Five hundred times a year we need the joint that takes the push of a lifting rod, up to 7.2 kN, into the underside of a mobile robot's lift frame. From the pin's axis: the frame's flat steel plate lies 42 mm above and can be screwed only from its top, where a bearing ring is then laid over the screws, so that no head may stand proud, and where a guard wall stands at 218 mm radius about a point 156 mm behind and 111 mm to the left; the rod's eye has 25 mm radius and a ball joint with a 16 mm wide inner ring, and leans up to 25°. The 20 mm pin is made for a fork 54 mm wide and is kept by a small plate on one outer face, with two M5 screws 18 mm apart, 15.7 mm above the axis.

I mill it from a C45 block and bore both eyes in one pass, so that the pin runs true through them; then it is blackened.

The pin sets the width of 54 mm. A 16.2 mm slot leaves the ball joint 0.2 mm and two cheeks of 18.9 mm. The pin presses on them with 7,200 N / (2 × 18.9 × 20) = 10 MPa. The slot ends 28 mm above the axis, 3 mm beyond the rod's eye, under a bridge 14 mm thick.

Four M8 threads, 16 mm deep, run down into the cheeks from the top. They are not centred: they lie 5 mm ahead of the axis and 17 mm behind it. At 5 mm, an 18.4 mm countersunk head reaches a radius of 216 mm, inside the guard. At 17 mm ahead it would run into the wall.

The model, in FreeCAD:

```python
"""Clevis. The origin lies on the pin's axis, midway between the cheeks; X is ahead, Y up, and Z to the right, along the pin."""

from math import acos, atan2, cos, hypot, sin

import FreeCAD as App
import Part
from FreeCAD import Vector

PITCH = {3: 0.5, 4: 0.7, 5: 0.8, 6: 1, 8: 1.25, 12: 1.25, 16: 2}  # M12 is the fine thread
TAP_DRILL = {3: 2.5, 4: 3.3, 5: 4.2, 6: 5, 8: 6.8, 12: 10.8}
THREAD_DEPTH = 16
FORK_GAP = 30
CHEEK = 12
PIN_D = 20
END_PLAY = 0.2
KEEPER_HOLES = 18
KEEPER_AT = 15.7
LIFT_Z = 97
STROKE = 60
THROW = STROKE / 2
ROD_LENGTH = 84
JOINT_BEARING = (35, 12, 16)
CLEVIS_HALF, CLEVIS_R, CLEVIS_BRIDGE, CLEVIS_SCREW_XS, CLEVIS_SCREW_Y = 28, 16, 14, (5, -17), 18  # its screws stand back from the gear guard
FRAME_Z = 193
FORK_WIDTH = FORK_GAP + 2 * CHEEK
ROD_Z = (LIFT_Z - THROW, LIFT_Z - THROW + ROD_LENGTH)
SIDES = (1, -1)


def polar(radius, angle, about=(0, 0)):
    """The point at that angle, in radians, on the fork's lower face."""
    return Vector(about[0] + radius * cos(angle), about[1] + radius * sin(angle), -FORK_WIDTH / 2)


def block(x0, x1, y0, y1, z0, z1):
    return Part.makeBox(x1 - x0, y1 - y0, z1 - z0, Vector(x0, y0, z0))


def drill_depth(size, depth):
    """How deep a blind hole is drilled for that depth of thread."""
    return depth + round(2.5 * PITCH[size], 1)


def tapped(size, depth, at, down):
    """A blind thread down from that point, with the drilled hole and its point below it."""
    core, end = TAP_DRILL[size], drill_depth(size, depth)
    thread = Part.makeCylinder(size / 2, depth, at, down)
    drilled = Part.makeCylinder(core / 2, end - depth, at + down * depth, down)
    point = Part.makeCone(core / 2, 0, 0.3 * core, at + down * end, down)
    return thread.multiFuse([drilled, point]).removeSplitter()


CLEVIS_TOP = FRAME_Z - ROD_Z[1]
CLEVIS_GAP = JOINT_BEARING[2] + END_PLAY
CLEVIS_HOLES = [Vector(x, CLEVIS_TOP, side * CLEVIS_SCREW_Y) for x in CLEVIS_SCREW_XS for side in SIDES]
KEEPER_THREAD = 10


def clevis_plan():
    """The outline: straight sides that run taut round the corners and the pin's eye."""
    radius = 6
    corner = (CLEVIS_HALF - radius, 16)
    way = atan2(corner[1], corner[0]) - acos((CLEVIS_R - radius) / hypot(*corner))

    top = Vector(CLEVIS_HALF, CLEVIS_TOP, -FORK_WIDTH / 2)
    side = polar(radius, 0, corner)
    middle = polar(radius, way / 2, corner)
    upper = polar(radius, way, corner)
    lower = polar(CLEVIS_R, way)
    bottom = Vector(0, -CLEVIS_R, -FORK_WIDTH / 2)

    def other(p):
        return Vector(-p.x, p.y, p.z)

    edges = [
        Part.LineSegment(top, other(top)),
        Part.LineSegment(other(top), other(side)),
        Part.Arc(other(side), other(middle), other(upper)),
        Part.LineSegment(other(upper), other(lower)),
        Part.Arc(other(lower), bottom, lower),
        Part.LineSegment(lower, upper),
        Part.Arc(upper, middle, side),
        Part.LineSegment(side, top),
    ]
    return Part.Face(Part.Wire([e.toShape() for e in edges]))


part = clevis_plan().extrude(Vector(0, 0, FORK_WIDTH))
part = part.cut(Part.makeCylinder(PIN_D / 2, FORK_WIDTH + 2, Vector(0, 0, -FORK_WIDTH / 2 - 1)))
pin_edges = [e for e in part.Edges if isinstance(e.Curve, Part.Circle) and abs(e.Curve.Radius - PIN_D / 2) < 1e-6]
part = part.makeChamfer(0.3, pin_edges)
part = part.cut(block(-40, 40, -30, CLEVIS_TOP - CLEVIS_BRIDGE, -CLEVIS_GAP / 2, CLEVIS_GAP / 2))
for at in CLEVIS_HOLES:
    part = part.cut(tapped(8, THREAD_DEPTH, at, Vector(0, -1, 0)))
for s in SIDES:
    at = Vector(s * KEEPER_HOLES / 2, KEEPER_AT, FORK_WIDTH / 2)
    part = part.cut(tapped(5, KEEPER_THREAD, at, Vector(0, 0, -1)))

result = part.removeSplitter()
Part.show(result)
```
